Sixteen power transistors on an upright circuit board need cooling by still air. Each loses 0.4 W. They form two rows within an area 101 mm wide and 27 mm high, and their insulated tops are 4.4 mm off the board.

Measure from the centre of that area, on the board's face. Four M3 screws come through the board from behind, on a pattern 116 mm wide and 48 mm high. Each passes a 6 mm spacer and reaches 4 mm beyond it. A soft heat-conducting pad, 2 mm thick when free, goes between transistors and cooler and should be squeezed by about a fifth.

Cables pass 22 mm in front of the board. A live terminal begins 36 mm above the centre; stay 3 mm clear of it. There is no fan. Plan for 3,000 a year.

In all 6.4 W must go into still air. A flat plate of 126 x 64 mm has 0.008 m² of front face, and at 8 W/m² K it would run about 99 K above the air. Eleven fins, 10 mm high, raise the area to 0.022 m² and bring that to about 36 K. That is still an estimate to be tested.

A constant finned section suits extrusion in 6063, sawn to 64 mm lengths. The fins are 2.4 mm thick, 10 mm apart, and run upright so that warm air can rise between them.

The base is 4.5 mm thick, with four M3 threads on the 116 x 48 mm pattern, outside the fins. The screws' 4 mm fit without coming through. On the 6 mm spacers it leaves 1.6 mm above the transistors, which squeezes the pad by a fifth.

The fins end 20.5 mm from the board, and the top edge is 4 mm below the terminal.

The model, in CadQuery:

```python
"""Heat spreader. Its back, at z = 0, lies on the spacers, 6 mm in front of the board's face; y points up."""

import cadquery as cq

SPREADER_W, SPREADER_L, SPREADER_T, SPREADER_SCREWS = 126, 64, 4.5, (116, 48)
FIN_T, FIN_H, FIN_R, FIN_PITCH, FINS = 2.4, 10, 0.8, 10, 11

spreader = (
    cq.Workplane("XY")
    .rect(SPREADER_W, SPREADER_L)
    .extrude(SPREADER_T)
    .rarray(FIN_PITCH, 1, FINS, 1)
    .rect(FIN_T, SPREADER_L)
    .extrude(SPREADER_T + FIN_H)
    .edges("|Y")
    .fillet(FIN_R)
)

screw_holes = (
    cq.Workplane("XY")
    .rarray(*SPREADER_SCREWS, 2, 2)
    .circle(1.5)
    .extrude(SPREADER_T + FIN_H)
)

result = spreader.cut(screw_holes)
```
